In a surface tension meter the sample hangs from a very sensitive load cell, and this part connects the two; 40 are needed a year. Above is the cell's hook of 1 mm wire, and about 56 mm below its bearing point must hang the hook of the sample's clip, made of 0.8 mm wire. The operator hangs and unhangs both by hand, near wet test liquids. The whole suspended load is at most 100 mN, of which this part should use very little; it must let the sample settle plumb in every direction, and keep its shape if someone pulls on it with 1 N.

Its own weight counts against the 100 mN, so the link is a single piece of 0.6 mm stainless wire. About 73 mm of it weighs 0.16 g, or 1.6 mN.

Each end is bent into an open eye of 2.5 mm radius. A small crank before the eye brings its centre on to the line of the stem, so the pull runs straight down and the link hangs plumb. The eyes are 52 mm apart between centres, which puts the bearing points 56.4 mm apart. The gap beside the stem is about 2.5 mm, so the 1 mm hook slips in easily, and it lies away from the loaded side of the eye.

A 1 N pull bends the eye with 2.5 N mm, about 120 MPa, which 304 withstands. Wire of 0.3 mm would see eight times that, far over the yield of soft 304. Passivating guards it against the liquids.

The part in FreeCAD (millimetres):

```python
"""Wire link, as it hangs. Origin in the middle of the upper eye, 2.2 below its bearing point."""

import math
import FreeCAD as App
import Part
from FreeCAD import Vector

LINK_WIRE, LINK_R, LINK_SPAN, LINK_SWEEP = 0.6, 2.5, 52, 275


def eye(start, way, radius, sweep):
    """The points of a wire's hook: a crank of 60 degrees, then the eye, centred on the stem. way: -1 down, 1 up."""
    def on_arc(centre, angle):
        a = math.radians(angle)
        return centre + Vector(radius * math.cos(a), 0, way * radius * math.sin(a))

    crank_centre = start + Vector(radius, 0, 0)
    eye_centre = start + Vector(0, 0, way * radius * math.sqrt(3))
    return [
        start,
        on_arc(crank_centre, 150),
        on_arc(crank_centre, 120),
        on_arc(eye_centre, sweep / 2 - 60),
        on_arc(eye_centre, sweep - 60),
    ]


def wire_along(path, d):
    first = path.Edges[0]
    start = first.valueAt(first.FirstParameter)
    direction = first.tangentAt(first.FirstParameter)
    section = Part.Wire([Part.Circle(start, direction, d / 2).toShape()])
    return path.makePipeShell([section], True, False)


neck = LINK_R * math.sqrt(3)
upper = eye(Vector(0, 0, -neck), 1, LINK_R, LINK_SWEEP)
lower = eye(Vector(0, 0, neck - LINK_SPAN), -1, LINK_R, LINK_SWEEP)
path = Part.Wire([
    Part.Arc(upper[4], upper[3], upper[2]).toShape(),
    Part.Arc(upper[2], upper[1], upper[0]).toShape(),
    Part.LineSegment(upper[0], lower[0]).toShape(),
    Part.Arc(lower[0], lower[1], lower[2]).toShape(),
    Part.Arc(lower[2], lower[3], lower[4]).toShape(),
])
link = wire_along(path, LINK_WIRE)

result = link
Part.show(result)
```
